Six cables leave a robot's turning joint through a round room 80 mm across and 10.5 mm high, closed by a screwed lid. Two identical pieces, one on the other, must fill it and grip every cable, so that the harness below can twist 150° each way without pulling on the cables above. From the room's centre, in mm, the cables are: 12 thick at (10, -23) and (20, 14); 7 at (-8, -26) and (26, -7); 13 at (-11, 10); 11 at (-16, -3). Floor and lid have openings with 2 mm of play round the first four, and one of about 28 mm at (-13, 4) for the last two. It is dusty, at 0 to 40 °C. The yearly need is 400 pieces.

Rubber can grip six cables of four sizes at once if it is squeezed in a closed room. I cut discs of 77 mm from 6 mm EPDM sheet, which drop into the 80 mm room with 1.5 mm to spare all round. Two make 12 mm, and the lid presses them to 10.5. The rubber closes on the cables, and what has no room bulges into the openings' play.

Each hole is 1 mm smaller than its cable, so there is some grip before the lid goes on. The narrowest web, between the holes of 12 and 10 mm, is 2.9 mm. There are no slits: the cables are threaded through before their contacts are fitted. A laser cuts the outline and holes in one pass, without a die.

The model, in FreeCAD:

```python
"""Harness grommet."""

import FreeCAD as App
import Part
from FreeCAD import Vector

# (d, x, y, angle): a cable's size, its place in the turret's grommet, and its place round the bundle
HARNESS = {"J1 power": (12, 10, -23, 294), "J1 encoder": (7, -8, -26, 243), "J2 power": (12, 20, 14, 35), "J2 encoder": (7, 26, -7, 345)}
TRUNKS = {"arm power": (13, -11, 10, 120), "arm signal": (11, -16, -3, 195)}  # above the grommet these two run in the conduit
GROMMET, GRIP = (77, 6), 1  # two such discs are glued together, hole on hole; their holes are this much under their cables


def grommet_blank():
    blank = Part.makeCylinder(GROMMET[0] / 2, GROMMET[1])
    for d, x, y, _ in (*HARNESS.values(), *TRUNKS.values()):  # the cables are threaded through before their contacts go into the connectors
        blank = blank.cut(Part.makeCylinder((d - GRIP) / 2, GROMMET[1] + 2, Vector(x, y, -1)))
    return blank


result = grommet_blank()
Part.show(result)
```
